Front of a motor's turning bell: it joins magnet ring, shaft and propeller, and must draw cooling air through the winding while keeping rain out from above. Heights are from the magnet ring's front end, toward the propeller.

- Magnet ring: 77.5 mm bore, 81.1 mm outside.
- 22 magnets, 8.5 mm wide, front ends at -2.5, to be spaced evenly.
- Shaft: 10.535 mm press seat; collar 12.5 × 1.8 mm, underside at 21.5.
- Propeller face at 23.5: four M3 screws on a 20 mm circle, 28 mm flange.
- Fixed bearing tube: 25.6 mm, ending at 7.5. A washer on its bearing's inner ring, 18 mm wide, turns with the shaft and ends at 8.5; stop 0.2 mm short of it.
- Spring: 14.5 mm outside, seated at 11.
- Fixed winding: up to 3.5, within 72 mm diameter.
- 4.5 N m, 145 N either way, 9,400 rpm. Keep it light.
- 1,500 a year.

Ring, shaft and propeller must share one axis, so spigot, rim and shaft bore are turned in one chucking from 7075-T6 bar. Fan, comb and threads are milled afterwards, and the cap is anodised.

The spigot is 77.59 mm for a light press in the magnet ring. Its end is cut into a comb 2 mm deep with 8.65 mm gaps, which spaces the magnets and takes their torque: 4.5 / 0.0376 / 22 = 5.4 N each.

The roof is closed, 1.3 mm thick at the rim, against rain. Under it twelve radial ribs, 1.2 mm thick, throw air out through two 1.6 mm slits round the rim. These ribs also carry the rim, because the slits run all the way round.

The 10.5 mm bore takes the shaft's press seat, and a 13 × 2 mm recess sinks the collar below the propeller face. A 15 mm pocket guides the spring. Round the bearing tube a 26.6 mm lip leaves 0.5 mm and sheds water.

CAD program (FreeCAD, mm):

```python
"""Rotor cap, with z = 0 at the magnet ring's front end.

A name that ends in _AT is a distance from the motor's mounting face, 34 mm behind that.
"""

import FreeCAD as App
import Part
from FreeCAD import Vector
from math import radians, sin, tan

BELL_D, BODY_L = 81.1, 57.5
EDGE = 0.3  # broken edges and small lead-ins
LEAD_IN = 0.5
DRILL_POINT = 140
BEARING_W = 6
FRONT_BEARING_AT = 29.5  # first of the pair at the propeller end
SEAT_AT = 16.5
TUBE_D = 25.6
TUBE_END_AT = FRONT_BEARING_AT + 2 * BEARING_W
STATOR_D = 72
STACK_AT = SEAT_AT
POLES, AIR_GAP, MAGNET_T, MAGNET_W, MAGNET_L = 22, 0.45, 2.3, 8.5, 15
RING_BORE = STATOR_D + 2 * (AIR_GAP + MAGNET_T)
SPIGOT_D, SPIGOT_BORE = RING_BORE + 0.09, 75  # pressed and bonded into the flux ring
MAGNET_PLAY = 0.15  # in length and width; the magnets are ground within 0.05
SPRING_L = 2.5
SPRING_POCKET_D = 15
THRUST_T = 1
PUSH_GAP = 0.2
CAP_AT = 34
CAP_H = BODY_L - CAP_AT
CAP_SPIGOT_L = CAP_AT - STACK_AT - MAGNET_L
COMB_L, COMB_GAP = 2, MAGNET_W + MAGNET_PLAY
FAN_RIBS, FAN_RIB_T, FAN_R = 12, 1.2, 3.5
FAN_EYE_D, FAN_D = 33, SPIGOT_BORE - 0.4
FAN_FROM, FAN_TO = 5.8, 12
SLITS, SLIT_W, SLIT_PITCH, SLIT_ROOT_D = 2, 1.6, 2.6, 72
ROOF_T, ROOF_RISE, ROOF_CHAMFER = 1.3, 0.5, 0.6
RIM_D, BAND_L = 78.2, 2  # only the band next to the flux ring has the bell's full diameter
NOSE_D, NOSE_BLEND = 28, 5
LIP_D = TUBE_D + 1  # rain lip round the bearing tube
LIP_TO = TUBE_END_AT + THRUST_T + PUSH_GAP - CAP_AT
SPRING_TO = TUBE_END_AT + THRUST_T + SPRING_L - CAP_AT
CAP_BORE = 10.5  # pressed onto the shaft's seat; the shaft's 10 mm journal passes through without touching
PROP_PCD, PROP_HOLES, PROP_M, PROP_PITCH = 20, 4, 3, 0.5  # propeller face, 4 x M3 on PCD 20
PROP_THREAD_L, PROP_DRILL_L, PROP_SINK_D = 8, 10, 3.4
COLLAR_SINK_D = 13
COLLAR_SINK = 2

ORIGIN, X_AXIS, Z_AXIS = Vector(0, 0, 0), Vector(1, 0, 0), Vector(0, 0, 1)


def half_section(*corners):
    """The section of a turned piece, from corners (diameter, z) or (diameter, z, blend radius).

    The last corner has no blend.
    """
    points = [Vector(d / 2, 0, z) for d, z, *_ in corners]
    edges = []
    last = points[-1]
    for i, (_, _, *blend) in enumerate(corners):
        corner = points[i]
        if blend:
            r = blend[0]
            back = (points[i - 1] - corner).normalize()
            ahead = (points[i + 1] - corner).normalize()
            half_angle = back.getAngle(ahead) / 2
            setback = r / tan(half_angle)
            start, end = corner + back * setback, corner + ahead * setback
            middle = corner + (back + ahead).normalize() * (r / sin(half_angle) - r)
            edges.append(Part.LineSegment(last, start).toShape())
            edges.append(Part.Arc(start, middle, end).toShape())
            last = end
        else:
            edges.append(Part.LineSegment(last, corner).toShape())
            last = corner
    return Part.Face(Part.Wire(edges))


def polar(shape, count):
    """Copies of a shape, evenly spaced round the z axis."""
    return [shape.rotated(ORIGIN, Z_AXIS, k * 360 / count) for k in range(count)]


def bay(inner_d, outer_d, ribs, rib_t, corner_r, height):
    """The room between the radial rib on the x axis and the next one."""
    room = Part.makeCylinder(outer_d / 2, height, ORIGIN, Z_AXIS, 360 / ribs)
    rib = Part.makeBox(outer_d, rib_t, height, Vector(0, -rib_t / 2, 0))
    room = room.cut(Part.makeCylinder(inner_d / 2, height))
    room = room.cut(rib).cut(rib.rotated(ORIGIN, Z_AXIS, 360 / ribs))
    upright = [e for e in room.Edges if e.BoundBox.ZLength > height / 2]
    return room.makeFillet(corner_r, upright)


def point_l(d):
    """Length of a drill's point."""
    return d / 2 / tan(radians(DRILL_POINT / 2))


def tapped_hole(m, pitch, thread_l, drill_l, sink_d):
    """What drill, countersink and tap take out, from z = 0 upward."""
    core = m - pitch
    section = half_section((0, 0), (sink_d, 0), (m, (sink_d - m) / 2), (m, thread_l), (core, thread_l),
                           (core, drill_l), (0, drill_l + point_l(core)))
    return section.revolve(ORIGIN, Z_AXIS, 360)


def cap_roof():
    """The cap's outside, from the propeller face down to the rim."""
    eaves = FAN_TO + ROOF_T
    return [(NOSE_D - 2 * LEAD_IN, CAP_H), (NOSE_D, CAP_H - LEAD_IN), (NOSE_D, eaves + ROOF_RISE, NOSE_BLEND),
            (RIM_D - 2 * ROOF_CHAMFER, eaves), (RIM_D, eaves - ROOF_CHAMFER)]


tips = -CAP_SPIGOT_L - COMB_L
cap = half_section(
    *cap_roof(), (RIM_D, BAND_L), (BELL_D, BAND_L), (BELL_D, EDGE), (BELL_D - 2 * EDGE, 0),
    (SPIGOT_D, 0), (SPIGOT_D, tips + EDGE), (SPIGOT_D - 2 * EDGE, tips), (SPIGOT_BORE, tips),
    (SPIGOT_BORE, FAN_FROM), (LIP_D, FAN_FROM), (LIP_D, LIP_TO),
    (SPRING_POCKET_D + 2 * EDGE, LIP_TO), (SPRING_POCKET_D, LIP_TO + EDGE), (SPRING_POCKET_D, SPRING_TO),
    (CAP_BORE, SPRING_TO), (CAP_BORE, CAP_H - COLLAR_SINK - EDGE), (CAP_BORE + 2 * EDGE, CAP_H - COLLAR_SINK),
    (COLLAR_SINK_D, CAP_H - COLLAR_SINK), (COLLAR_SINK_D, CAP_H - EDGE), (COLLAR_SINK_D + 2 * EDGE, CAP_H)
).revolve(ORIGIN, Z_AXIS, 360)

# outlet slits, which break into the fan
for k in range(SLITS):
    base = Vector(0, 0, FAN_TO - k * SLIT_PITCH - SLIT_W)
    slit = Part.makeCylinder(BELL_D / 2, SLIT_W, base).cut(Part.makeCylinder(SLIT_ROOT_D / 2, SLIT_W, base))
    cap = cap.cut(slit)

# centrifugal fan
fan_pocket = bay(FAN_EYE_D, FAN_D, FAN_RIBS, FAN_RIB_T, FAN_R, FAN_TO - FAN_FROM)
cap = cap.cut(polar(fan_pocket.translated(Vector(0, 0, FAN_FROM)), FAN_RIBS))

# comb that spaces the magnets and takes their torque
gap = Part.makeBox(2 * MAGNET_T, COMB_GAP, COMB_L, Vector(SPIGOT_BORE / 2 - MAGNET_T, -COMB_GAP / 2, tips))
cap = cap.cut(polar(gap, POLES))

# propeller threads
hole = tapped_hole(PROP_M, PROP_PITCH, PROP_THREAD_L, PROP_DRILL_L, PROP_SINK_D)
hole = hole.rotated(ORIGIN, X_AXIS, 180).translated(Vector(PROP_PCD / 2, 0, CAP_H))
cap = cap.cut(polar(hole, PROP_HOLES))

result = cap.removeSplitter()
Part.show(result)
```
